- An oven door's glass pane sits in two stainless rails that float on springs. Four of these parts guide the rails and limit how far they move.
- Datum: the inner face of the door's sheet; heights are measured from it.
- Each part goes on an M3 stud, 6 mm high, that is welded to the sheet. The stud has a collar 4.5 mm across and 0.8 mm high.
- A rail's ear, 2 mm thick, slides along the part. It has a 5.5 mm hole at one end and a slot of 7 x 5.5 mm at the other. At rest it lies from 8 to 10 mm.
- The ear must stop after 2 mm of travel towards the sheet and 2.5 mm away from it. The outer stop is a 9 mm washer under an M3 x 6 screw.
- A spring of 8.9 mm inside diameter stands round the part, between sheet and ear, and pushes with about 9 N.
- Pane and rails weigh about 21 N across all the posts.
- Quantity: 2000 a year.

One small turned piece has to guide the ear, stop it and centre the spring. Hexagon bar does this with little cutting: the part left at full size is the stop, and it also takes a spanner.

- Brass turns quickly and slides on a stainless ear without galling.
- The hexagon is 7 mm across flats and ends at 6 mm, 2 mm short of the resting ear. It is wider than the 5.5 mm hole and the slot's 5.5 mm width, so the ear stops on it.
- Its corners measure 8.1 mm, which keeps the spring centred with 0.4 mm to spare all round.
- The round part is 5 mm in diameter and leaves 0.25 mm round it in the hole. It ends at 12.5 mm, where the washer stops the ear after 2.5 mm.
- An M3 thread runs right through. The stud fills it up to 6 mm and the stop screw comes down to 7.3 mm, so they never meet.
- The lower end starts at 0.8 mm and seats on the stud's collar.

The model, in build123d:

```python
"""Pane post."""

from build123d import *

T = 1.5
COLLAR = {3: 0.8, 4: 1}  # how high a weld stud's collar is
FLANGE_Y = -4
GASKET_H = 6
SQUEEZE = 1
DOOR_Y = -33.5
PANE_T = 12
HOLDER_T = 2
CUSHION_T = 1
POST_D = 5
POST_HEX = 7
FLOAT_IN, FLOAT_OUT = 2.5, 2  # full vacuum draws the pane in by 1.5
PANE_Y = FLANGE_Y - GASKET_H + SQUEEZE - PANE_T
SPRING_L = PANE_Y - CUSHION_T - HOLDER_T - DOOR_Y - T
POST_L = SPRING_L + HOLDER_T + FLOAT_IN


def rod(d, z0, z1, mode=Mode.ADD):
    with Locations((0, 0, (z0 + z1) / 2)):
        Cylinder(d / 2, abs(z1 - z0), mode=mode)


def hexagon(flats, z0, z1):
    with BuildSketch(Plane.XY.offset(z0)) as section:
        RegularPolygon(flats / 2, 6, major_radius=False)
    extrude(section.sketch, z1 - z0)


with BuildPart() as post:
    hexagon(POST_HEX, COLLAR[3], SPRING_L - FLOAT_OUT)
    rod(POST_D, COLLAR[3], POST_L)
    Hole(3 / 2)

result = post.part
```
